This seal keeps air from passing a piston in a polished 15 mm bore. It lives in a groove with a 10 mm floor and 3.5 mm of width, and has to be stretched over the 14.6 mm piston body to get there. Pressure comes from one side only, up to 7 bar in use and 10.5 bar in test; a second seal faces the other way. The piston moves at up to 400 mm/s in grease, and friction matters because the thrust is only 88 N at 5 bar. Temperatures run from -10 to 50 °C. With two in each piston, 6,000 are used a year.

Low friction and one-sided pressure point to a lip seal rather than an O-ring: air opens the lips and presses them on only when there is something to seal. It is compression moulded in nitrile, which suits grease and stretches the 54% needed to pass the piston body.

The section is a U, 3 mm long, so it has 0.5 mm of end room in its groove. As moulded, the lips reach from 9.5 to 15.5 mm in diameter. Fitted between 10 and 15 mm, the 3 mm section is pressed to 2.5 mm, a squeeze of 17%, which seals before pressure builds up. The heel stands 0.1 mm clear of both walls at its end face, but its flanks slope outward and meet the walls 0.7 mm up. It is 1.3 mm thick below the channel, where the flanks press in by 0.08 mm a side, so the upper part of the heel adds a little drag. The lip edges are bevelled.

CAD program (CadQuery, mm):

```python
"""Piston seal."""

import cadquery as cq

BORE = 15
LIP_T = 0.8
LIP_PRESS = 0.25  # each lip is drawn as moulded, so far into what it seals on: 16 to 17% squeeze
LIP_ROOT = 1.3
LIP_HEEL = 0.1  # the heel stands clear by this at its end face
LIP_BEVEL = 0.5
SEAL_GROOVE_D = 10
SEAL_L = 3


def lip_profile(inside, outside, length):
    """A U-section between two diameters, its heel at z = 0 and its lips open toward +z."""
    heel_in, heel_out = inside / 2 + LIP_HEEL, outside / 2 - LIP_HEEL
    lip_in, lip_out, edge = inside / 2 - LIP_PRESS, outside / 2 + LIP_PRESS, length - LIP_BEVEL
    return [(heel_in, 0), (heel_out, 0), (lip_out, edge), (heel_out, length), (lip_out - LIP_T, length), (heel_out - LIP_T, LIP_ROOT),
            (heel_in + LIP_T, LIP_ROOT), (lip_in + LIP_T, length), (heel_in, length), (lip_in, edge)]


result = (
    cq.Workplane("XZ")
    .polyline(lip_profile(SEAL_GROOVE_D, BORE, SEAL_L))
    .close()
    .revolve(360, (0, 0, 0), (0, 1, 0))
)
```
